One shaft carries everything that turns in a 400 W servo motor; we need 5,000 a year. Stations run rearward from the mounting face.

The customer's hub starts at -30 mm and needs 14 h6, a 5 x 25 mm key and a stop at -4.5 mm. A seal runs on 15 mm at the face. The front bearing, 15 mm bore, lies from 4 to 15 mm and must hold the shaft both ways. The rotor core, 18 mm bore, lies from 23.5 to 71 mm, the brake's hub, 15 mm bore with a 5 mm key, from 83.5 to 93 mm and the rear bearing, 12 mm bore, from 118.5 to 126.5 mm. The encoder's hub, 8 mm bore, needs a 0.5 mm flat and an M3 axial screw at 146 mm.

Worst load is 245 N across at -15 mm, 90 N along and 3.8 N m.

The keyway's inner end and the retaining ring's groove are the places to check. An 11 mm circle of steel remains under the keyway, and the 245 N act 10.3 mm away: 19 MPa in bending and 15 MPa in torsion, about 32 MPa together. The side load reverses the bending at every turn, so fatigue decides: a notch factor of 3 makes it 96 MPa. The groove has sharper corners. There the 245 N act 19 mm away on 14.3 mm of steel: 16 MPa in bending and 7 MPa in torsion, about 20 MPa together, and a notch factor of 5 makes it 100 MPa. The corner of the hub's stop is milder, 10.5 mm away on 14 mm of steel: 10 MPa in bending and 7 MPa in torsion, about 16 MPa together, and 80 MPa with the same factor. C45 endures about 200 MPa without hardening, twice that. The shaft is turned from bar, its keyways are milled, the seal's track is induction-hardened, and track and seats are ground.

The seal's lip would wear a groove in soft C45, so its track is induction-hardened to at least 45 HRC from -2 to 2 mm. With the bearing seat's 15.01 mm the track would be scored by the front bearing on its way to its seat. It is therefore ground to 14.97 mm from the hub's stop to the retaining ring's groove, and the bearing passes it with 0.02 to 0.03 mm to spare.

A 20 mm collar between front bearing and rotor core stops both. Behind it every step is smaller than the last: 18.02, 17.5, 15.02, 14.5, 12.01 and 7.99 mm. Core, brake hub, rear bearing and encoder hub therefore all go on from the rear without scraping over a later seat.

A groove of 14.3 mm ahead of the front bearing takes a retaining ring, which with the collar holds the shaft both ways. The rear end has a 0.5 mm deep flat and an M3 thread. An M5 thread in the front end lets the customer draw a hub on.

The hub's stop is a step of only 0.49 mm at -4.5 mm. A lead-in like that of the other steps would take all of it, and the hub would run up a cone. This one is 0.1 mm, which leaves 0.39 mm of square face, and the keyway ends 0.2 mm before the stop, so that its cutter leaves the face whole. The seal goes on over a mounting sleeve, and the hub's bore may have a chamfer of 0.2 mm at most. The hub then bears on a rim 0.19 mm wide, about 7.5 mm2 beside its keyway, so the customer's M5 screw may have 1.5 N m at most: it pulls with about 1.5 kN, which makes 200 MPa, and C45 yields at about 300 MPa.

The part in CadQuery (millimetres):

```python
"""Shaft."""

import math
import cadquery as cq

PITCH = {2: 0.4, 2.5: 0.45, 3: 0.5, 4: 0.7, 5: 0.8}  # ISO metric coarse
LEAD_IN = 0.4
SHAFT_D, SHAFT_OUT, SHOULDER_AT = 14, 30, -4.5  # the load's hub stops at SHOULDER_AT
STOP_LEAD_IN = 0.1  # small, so that the hub's stop keeps a square face
TRACK_D = 14.97  # the seal's track lets the front bearing pass; induction-hardened to at least 45 HRC from -2 to 2
KEY_L = 25
KEY_SUNK = 3
KEYWAY_W = 4.98
KEY_START = SHOULDER_AT - 0.2 - KEY_L  # the keyway's cutter stays clear of the hub's stop
SHIELD_END = 19.5
STACK_END = 75
FRONT_BORE = 15
FRONT_W = 11
FRONT_AT = 4
REAR_BORE = 12
REAR_W = 8
REAR_AT = 118.5
CLIP_GROOVE_D = 14.3
CLIP_GROOVE_W = 1.1
LAMINATION = 0.5
RING_COUNT = 8
CORE_START, CORE_END = SHIELD_END + RING_COUNT * LAMINATION, STACK_END - RING_COUNT * LAMINATION
SHAFT_COLLAR_D, CORE_SEAT_D, WAIST_D, BRAKE_NECK_D, STUB_D, STUB_END, STUB_FLAT = 20, 18, 17.5, 14.5, 8, 146, 0.5
CORE_GRIP, BEARING_GRIP = 0.022, 0.01  # interference on the diameter, between ground faces
CENTRE_THREAD, CENTRE_DEPTH, STUB_TAP = 5, 12, 7
HUB_AT = 83.5
HUB_L = 9.5
HUB_KEY_L = 8
HUB_GRIP = 0.02


def tan(degrees):
    return math.tan(math.radians(degrees))


def half_section(points):
    """(diameter, z) corners of a round piece, to be revolved about Z."""
    return cq.Workplane("XZ").polyline([(d / 2, z) for d, z in points]).close()


def blind_hole(thread, tapped):
    """A tapped hole that goes down from the origin: the thread, the drill's run-on and its point."""
    drill, drilled = thread - PITCH[thread], tapped + 2 * PITCH[thread]
    return half_section([(0, 1), (thread, 1), (thread, -tapped), (drill, -tapped), (drill, -drilled),
                         (0, -drilled - drill / 2 * tan(20))]).revolve()


HUB_END = HUB_AT + HUB_L
SHAFT_STEPS = [  # (diameter, to station), from the tip
    (SHAFT_D - 0.005, SHOULDER_AT), (TRACK_D, FRONT_AT), (FRONT_BORE + BEARING_GRIP, FRONT_AT + FRONT_W), (SHAFT_COLLAR_D, CORE_START), (CORE_SEAT_D + CORE_GRIP, CORE_END),
    (WAIST_D, HUB_AT), (FRONT_BORE + HUB_GRIP, HUB_END + 0.5), (BRAKE_NECK_D, REAR_AT), (REAR_BORE + BEARING_GRIP, REAR_AT + REAR_W + 0.5), (STUB_D - 0.01, STUB_END)]
CLIP_GROOVE_AT = FRONT_AT - CLIP_GROOVE_W
KEYWAYS = [(KEY_START, KEY_L, SHAFT_D), (HUB_AT + (HUB_L - HUB_KEY_L) / 2, HUB_KEY_L, FRONT_BORE)]
STUB_FLAT_L = 7


def shaft_corners(steps=SHAFT_STEPS):
    """(diameter, z) along the shaft; each step that takes a part has a lead-in."""
    corners, start, before = [], -SHAFT_OUT, 0
    for k, (diameter, end) in enumerate(steps):
        after = steps[k + 1][0] if k + 1 < len(steps) else 0
        lead_in = STOP_LEAD_IN if start == SHOULDER_AT else LEAD_IN
        rise, fall = (step if step < 1.5 * lead_in else lead_in for step in ((diameter - before) / 2, (diameter - after) / 2))
        corners += [(diameter - 2 * rise, start), (diameter, start + lead_in)] if rise > 0 else [(diameter, start)]
        corners += [(diameter, end - lead_in), (diameter - 2 * fall, end)] if fall > 0 else [(diameter, end)]
        start, before = end, diameter
    return [c for k, c in enumerate(corners) if k == 0 or math.dist(c, corners[k - 1]) > 1e-6]


def key_plane(z, length, diameter):
    """The floor of a keyway; the keys look along +X."""
    return cq.Plane(origin=(diameter / 2 - KEY_SUNK, 0, z + length / 2), xDir=(0, 0, 1), normal=(1, 0, 0))


shaft = half_section([(0, -SHAFT_OUT), *shaft_corners(), (0, STUB_END)]).revolve()
shaft = shaft.cut(
    cq.Workplane("XY", origin=(0, 0, CLIP_GROOVE_AT))
    .circle((FRONT_BORE + 1) / 2)
    .circle(CLIP_GROOVE_D / 2)
    .extrude(CLIP_GROOVE_W)
)
for z, length, diameter in KEYWAYS:
    shaft = shaft.cut(cq.Workplane(key_plane(z, length, diameter)).slot2D(length, KEYWAY_W).extrude(KEY_SUNK + 1))

# flat that drives the encoder's hub
shaft = shaft.cut(cq.Workplane("XY").box(STUB_D, STUB_D, 2 * STUB_FLAT_L).translate((STUB_D - STUB_FLAT, 0, STUB_END)))

shaft = shaft.cut(blind_hole(3, STUB_TAP).translate((0, 0, STUB_END)))
shaft = shaft.cut(
    blind_hole(CENTRE_THREAD, CENTRE_DEPTH)
    .rotate((0, 0, 0), (1, 0, 0), 180)
    .translate((0, 0, -SHAFT_OUT))
)

result = shaft
```
